A lifting belt in an overhead hoist turns from level to straight down over a pulley. Design the fixed axle that carries this pulley from the frame's side plate, on one side only.

The datum is the plate's inner face. The plate is 6 mm steel with a 16.2 mm hole, and its outer face is accessible. The pulley runs on two 6002 bearings: bore 15, inner ring 20.4 outside, outer ring 32. The inner rings with the spacer between them form a stack 33 mm long that starts 9.5 mm from the datum. The stack must be clamped endwise, and nothing fixed may touch the outer rings.

The worst pull is 870 N, 26 mm from the datum, when two of the four belts carry everything. The hoist works three shifts in a dusty hall. Two per hoist, 200 a year.

It is a cantilever, so I check its root. At the start of the 15 mm journal the pull has a lever of 16.5 mm: 14.4 N m. The fixing thread reaches that far inside, which leaves 305 mm³ and 47 MPa. C45 turned from bar carries that without hardening.

A 28 mm collar bears on the plate. An M8 screw from outside draws it tight through a steel washer 32 mm wide and 5 mm thick, since the screw's 13 mm head and a standard 16 mm washer would both slip into the 16.2 mm hole; the 16 mm tail ends 0.5 mm inside the plate, so the screw clamps the plate and not the tail. The tilting moment of 22.6 N m on the collar's 14 mm radius asks only 1.6 kN of that screw.

The collar stops 2 mm before the bearing. From there a 20 mm shoulder touches the inner ring alone. The journal ends 0.3 mm inside the stack, so an M6 screw and a washer at the tip clamp the rings. This washer is 20 mm wide and 3 mm thick: a standard one of 12 mm would miss the rings.

The model, in FreeCAD:

```python
"""Front axle."""

import FreeCAD as App
import Part
from FreeCAD import Vector

Z = Vector(0, 0, 1)
PITCH = {3: 0.5, 4: 0.7, 5: 0.8, 6: 1, 8: 1.25, 10: 1.5, 12: 1.75, 14: 2, 20: 2.5}  # ISO 261 coarse threads
SLIP = 0.02
SHORT = 0.3  # a shaft ends this far inside what its end screw clamps
B6002 = (15, 20.4, 32, 9)
FRAME_X = 299
SIDE_T = 6
FRONT_BELT_X = 273
PULLEY_W = 33


def bore(part, d, depth, z, down):
    """A flat-bottomed hole from height z along down."""
    return part.cut(Part.makeCylinder(d / 2, depth, Vector(0, 0, z), down))


def tap(part, d, depth, z, down):
    """A blind thread, with its core hole three pitches deeper."""
    part = bore(part, d, depth, z, down)
    return bore(part, round(d - PITCH[d], 1), depth + 3 * PITCH[d], z, down)


def ends(part):
    """The round edges at both ends of a turned piece."""
    circles = [e for e in part.Edges if isinstance(e.Curve, Part.Circle)]
    heights = [e.CenterOfMass.z for e in circles]
    low, high = min(heights), max(heights)
    return [e for e, z in zip(circles, heights) if z < low + 1e-4 or z > high - 1e-4]


def pulley_axle(belt_x):
    """From the side plate's inner face at z = 0 inward."""
    reach = FRAME_X - belt_x - PULLEY_W / 2
    bottom = 0.5 - SIDE_T
    top = reach + PULLEY_W - SHORT
    p = Part.makeCylinder(28 / 2, reach - 2)
    p = p.multiFuse([
        Part.makeCylinder(20 / 2, reach),
        Part.makeCylinder((B6002[0] - SLIP) / 2, top),
        Part.makeCylinder(16 / 2, SIDE_T - 0.5, Vector(0, 0, bottom)),
    ]).removeSplitter()
    p = p.makeChamfer(1, ends(p))
    p = tap(p, 8, 18, bottom, Z)
    p = tap(p, 6, 12, top, -Z)
    return p


def make_front_axle():
    return pulley_axle(FRONT_BELT_X)


result = make_front_axle()
Part.show(result)
```
